A 0.1 g crawler needs a body, 300 a year, that carries two seeds over soil and anchors two twisting legs. From a datum between the buried leg ends (X forward, Y left, Z up; mm), the legs emerge at (-1.9, 2.05, 0) and (-2.1, -1.9, 0), running rearward and 22.5° and 13.4° outward, with round 0.60 necks; 3.1 inside those points they end in flat resin sleeves, 1.1 × 0.52 × 1.5, joined by a web from Z -0.05 to 0.35. Seeds of 3.5 × 2.8 × 1.1 lie flat, lengthwise, at (3.7, -0.2, 0) and (-4.3, 0.1, 0), with a 0.7 granule of fertiliser ahead of the front one, at (6, -0.2, 0.04); they go in after the legs, must stay below 35 °C, and are freed as the body decays in wet soil within weeks. Each leg twists with up to 0.1 mN·m, soil drags on the nose with 0.38 N, and the body may weigh 60 mg. Once dry, it is dipped in ethyl cellulose, whose film, 0.02 thick, closes over all of it.

Decay within weeks and a 35 °C limit point to flour dough, pressed cold round the legs in a two-part mould and dried. The mould parts at Z = 0, through both leg axes, where the body is widest, so it lifts out with its legs. Drying shrinks the dough by about 6%, to be checked on the first pressings, and the model shows it dry. The mould's cavity and cores are therefore cut 1.064 times as large, from the datum; the channels for the legs keep their size.

To save weight the section is a flat oval, 3.9 × 1.95 mm over the front seed, hollowed into two beds; the pressing, about 39 mm³ of dry dough at 1.04 mg/mm³, comes to about 41 mg, and the patches that close the beds add about 16 mg, which takes the body to about 57 mg of its 60 mg. The two broad prongs are kept short for this: 6 mm more on each would add about 6 mg and take the body to about 63 mg, 3 mg too much. The beds open at the belly, so the seeds go in after pressing, under a roof 0.40 to 0.45 mm thick along its crown. They are domed so that their cores draw.

A ridge of dough follows each leg and leaves 0.3 mm round the neck at the exit. Between the beds the dough closes round the sleeves and web, which spread the legs' torque. Three prongs end the rear.

The nose's end section is 0.25 mm², so 0.38 N gives 1.5 MPa. Dry dough should bear that, which needs a test; damp dough will not. There the film must carry the drag: it is 1.9 mm round at the nose, so 0.038 mm² bears 10 MPa, which ethyl cellulose should take. The test is repeated on a damp nose, and no body goes out with its film broken there.

The model, in CadQuery:

```python
"""Capsule. The pressing round its yoke, whose middle is this piece's origin."""

import math
import cadquery as cq

SPINDLE = [(0, 0.05, 0.35, 0.25, 0.2), (0.5, 0.05, 0.5, 0.35, 0.2), (1.2, 0.05, 0.6, 0.4, 0.2), (2.2, 0, 0.8, 0.45, 0.2),
           (4, -0.1, 1.1, 0.55, 0.3), (6, -0.2, 1.35, 0.75, 0.5), (8.2, -0.2, 1.8, 0.95, 0.8), (9.6, -0.2, 1.95, 1.05, 0.9),
           (11, -0.15, 2, 0.95, 0.75), (12.3, -0.15, 2.1, 0.85, 0.45), (13.7, -0.1, 2.3, 0.8, 0.4), (15, 0, 1.9, 0.8, 0.5),
           (16, 0.05, 1.65, 0.9, 0.7), (17.6, 0.1, 1.95, 1.05, 0.9), (19.1, 0.15, 1.65, 0.85, 0.7), (20.5, 0.25, 0.5, 0.2, 0.15)]
# The far and near prongs are kept short: 6 mm more on each would take the body over its 60 mg
FAR_PRONG = [(17.2, 1.1, 0.6, 0.4, 0.1), (18.6, 1.15, 0.85, 0.6, 0.15), (20, 1.2, 0.85, 0.55, 0.15), (21.1, 1.25, 0.5, 0.3, 0.15)]
NEAR_PRONG = [(17.2, -0.8, 0.6, 0.4, 0.1), (18.6, -0.85, 0.95, 0.6, 0.15), (20, -0.85, 1.05, 0.55, 0.15), (21.9, -0.95, 0.5, 0.3, 0.15)]
SMALL_PRONG = [(17.5, -1.1, 0.4, 0.2, 0.1), (19, -1.5, 0.5, 0.25, 0.2), (20.5, -1.6, 0.55, 0.25, 0.2), (22, -1.7, 0.5, 0.25, 0.2),
               (23, -1.6, 0.3, 0.2, 0.1)]
SHEATH = [(-3.6, 0, 0.45, 0.4, 0.35), (-2.9, 0, 0.85, 0.65, 0.65), (-1.6, 0, 0.85, 0.7, 0.65), (-0.6, 0, 0.7, 0.7, 0.7),
          (0, 0, 0.6, 0.6, 0.6)]
SECTION_STEP, FINE_STEP = 0.7, 0.3
FRONT_BED = [(4.6, -0.15, 0.3, 0.1, 0.02), (5.2, -0.15, 0.75, 0.2, 0.05), (6, -0.2, 0.9, 0.3, 0.15), (8.2, -0.2, 1.35, 0.5, 0.47),
             (9.6, -0.2, 1.52, 0.6, 0.57), (11, -0.15, 1.55, 0.5, 0.41), (11.6, -0.15, 1.25, 0.42, 0.26), (12, -0.15, 0.5, 0.2, 0.1)]
REAR_BED = [(14.2, -0.05, 0.5, 0.3, 0.08), (14.5, -0.05, 0.8, 0.4, 0.12), (15, 0, 1, 0.4, 0.17), (16, 0.05, 1.2, 0.5, 0.37),
            (17.6, 0.1, 1.52, 0.6, 0.57), (19.1, 0.15, 1.2, 0.4, 0.37), (19.8, 0.2, 0.4, 0.1, 0.08)]
BEDS = (FRONT_BED, REAR_BED)
PATCH_LAP, PATCH_END_LAP, PATCH_DEPTH, PATCH_SCARF = 0.55, 0.15, 1.2, 20


class Awn:
    def __init__(self, mouth, splay, column, turns, bend):
        self.mouth = mouth    # where it leaves the dough, on the parting plane
        self.splay = splay    # of its column from the capsule's axis, toward +Y
        self.column = column  # from the mouth to the knee's corner
        self.turns = turns    # of right-handed twist that the seal leaves bare, all of which it unwinds when wet
        self.bend = bend      # at the knee


AWN_A = Awn((-15.2, 2.05), 22.5, 16.6, 4, 59)
AWN_B = Awn((-15.4, -1.9), -13.4, 18.9, 5.15, 45)
AWNS = (AWN_A, AWN_B)
TWIST_PITCH = 3.2
ROOT_D, ROOT_BURIED, ROOT_NECK, FOOT_LENGTH = 0.54, 3, 0.6, 1.4
FOOT_WIDE, FOOT_THIN = 0.9, 0.32
SEAL = 0.03  # of ethyl cellulose, closed over the root and its cut end, so that the awn's water stays out of the dough
YOKE_WALL, YOKE_BURIED = 0.07, 0.9  # of each sleeve, and how far inside the mouth it ends
WEB_THICKNESS, WEB_BELOW, WEB_DRAFT = 0.4, 0.05, 10  # it lies toward the back, and reaches so far below the parting plane
YOKE_MIDDLE = cq.Vector(-13.3, 0, 0)  # the drying dough shrinks toward it
KNEE_RADIUS = 2
KNEE_BLEND = 0.6


def cos(degrees):
    return math.cos(math.radians(degrees))


def channel(awn):
    """An awn's line on the parting plane: origin at its mouth, -X along its column."""
    return cq.Location((*awn.mouth, 0), (0, 0, 1), -awn.splay)


def root_seat(awn):
    """A root's frame in the capsule: origin at its mouth, Z along its column, X on the parting plane."""
    return channel(awn) * cq.Location((0, 0, 0), (0, 1, 0), -90) * cq.Location((0, 0, 0), (0, 0, 1), -90)


def neck(awn):
    """How far the seal runs out from the mouth: up to where the awn's turns are left."""
    knee_start = awn.column - KNEE_RADIUS * math.tan(math.radians(awn.bend / 2))
    return knee_start - KNEE_BLEND - awn.turns * TWIST_PITCH


def row_at(rows, station):
    """The row at a station, on curves that pass through the given ones and never overshoot them."""
    rates = [[(v - u) / (b[0] - a[0]) for u, v in zip(a, b)] for a, b in zip(rows, rows[1:])]
    inner = [[2 * p * q / (p + q) if p * q > 0 else 0 for p, q in zip(a, b)] for a, b in zip(rates, rates[1:])]
    slopes = [rates[0], *inner, rates[-1]]
    k = sum(row[0] < station for row in rows[1:-1])
    step = rows[k + 1][0] - rows[k][0]
    t = (station - rows[k][0]) / step
    return [(1 - t) ** 2 * ((1 + 2 * t) * a + t * step * p) + t * t * ((3 - 2 * t) * b + (t - 1) * step * q)
            for a, b, p, q in zip(rows[k], rows[k + 1], slopes[k], slopes[k + 1])]


def lobe(rows, step=SECTION_STEP, domed=False):
    """A smooth body through sections of two half ovals, widest on the parting plane."""
    first, length = rows[0][0], rows[-1][0] - rows[0][0]
    count = round(length / step)
    sections = []
    for n in range(count + 1):
        share = (1 - cos(180 * n / count)) / 2 if domed else n / count
        station, y, half_width, back, belly = row_at(rows, first + length * share)
        section = (
            cq.Workplane("YZ", origin=(-station, 0, 0))
            .moveTo(y + half_width, 0)
            .ellipseArc(half_width, back, 0, 180)
            .ellipseArc(half_width, belly, 180, 360)
            .wire()
        )
        sections.append(section.val())
    return cq.Workplane(obj=cq.Solid.makeLoft(sections))


def husk():
    """A spindle with three husk tips."""
    body = lobe(SPINDLE)
    for rows in (FAR_PRONG, NEAR_PRONG, SMALL_PRONG):
        body = body.union(lobe(rows))
    return body


def make_root(awn, grow):
    """The sealed end of the strand: a round neck, on which mould and film close, and a foot that lies flat on the parting plane."""
    radius = ROOT_D / 2 + grow
    wide, thin = FOOT_WIDE / 2 + grow, FOOT_THIN / 2 + grow
    shank = cq.Workplane("XY", origin=(0, 0, -ROOT_NECK))
    foot = cq.Workplane("XY", origin=(0, 0, FOOT_LENGTH - ROOT_BURIED))
    return (
        cq.Workplane("XY", origin=(0, 0, -ROOT_NECK))
        .circle(radius)
        .workplane(offset=ROOT_NECK + FOOT_LENGTH - ROOT_BURIED)
        .ellipse(wide, thin)
        .loft()
        .union(shank.circle(radius).extrude(ROOT_NECK + neck(awn)))
        .union(foot.ellipse(wide, thin).extrude(-FOOT_LENGTH - grow))
    )


def sleeve(awn):
    """The resin that further dips build up round a sealed end."""
    outside = cq.Workplane("XY", origin=(0, 0, -YOKE_BURIED)).circle(FOOT_WIDE).extrude(awn.column)
    return make_root(awn, SEAL + YOKE_WALL).cut(outside).faces("<Z").edges().fillet(YOKE_WALL)


def yoke_body():
    """The yoke's outside: both sleeves, and the web between the centre lines of the feet."""
    far, near = ([(channel(awn) * cq.Location((inside, 0, 0))).toTuple()[0][:2]
                  for inside in (ROOT_BURIED, ROOT_BURIED - FOOT_LENGTH)]
                 for awn in AWNS)
    body = (
        cq.Workplane("XY", origin=(0, 0, -WEB_BELOW))
        .polyline([*far, *reversed(near)])
        .close()
        .extrude(WEB_THICKNESS, taper=WEB_DRAFT)
    )
    for awn in AWNS:
        body = body.union(cq.Workplane(obj=sleeve(awn).val().moved(root_seat(awn))))
    return body


def bed(rows):
    return lobe(rows, step=FINE_STEP, domed=True)


def patch_room(rows):
    """All that lies under a bed and its rim, widening toward the belly."""
    laps = [-PATCH_END_LAP, *[0] * (len(rows) - 2), PATCH_END_LAP]
    left, right = ([(-station - lap, y + side * (half_width + PATCH_LAP), 0)
                    for (station, y, half_width, *_), lap in zip(rows, laps)]
                   for side in (1, -1))
    top = cq.Wire.makePolygon([*left, *reversed(right)], close=True)
    widening = PATCH_DEPTH * math.tan(math.radians(PATCH_SCARF))
    bottom = top.offset2D(widening, "intersection")[0].translate(cq.Vector(0, 0, -PATCH_DEPTH))
    return cq.Workplane(obj=cq.Solid.makeLoft([top, bottom]))


def pressing():
    """The dough that the mould shapes, at its dried size, with both beds open."""
    dough = husk()
    for rows in BEDS:
        dough = dough.cut(patch_room(rows))
    for awn in AWNS:
        dough = dough.union(cq.Workplane(obj=lobe(SHEATH, FINE_STEP).val().moved(channel(awn))))
    for rows in BEDS:
        dough = dough.cut(bed(rows))
    return dough


capsule = pressing().cut(yoke_body())
for awn in AWNS:
    capsule = capsule.cut(cq.Workplane(obj=make_root(awn, SEAL).val().moved(root_seat(awn))))

result = capsule.translate(YOKE_MIDDLE * -1)
```
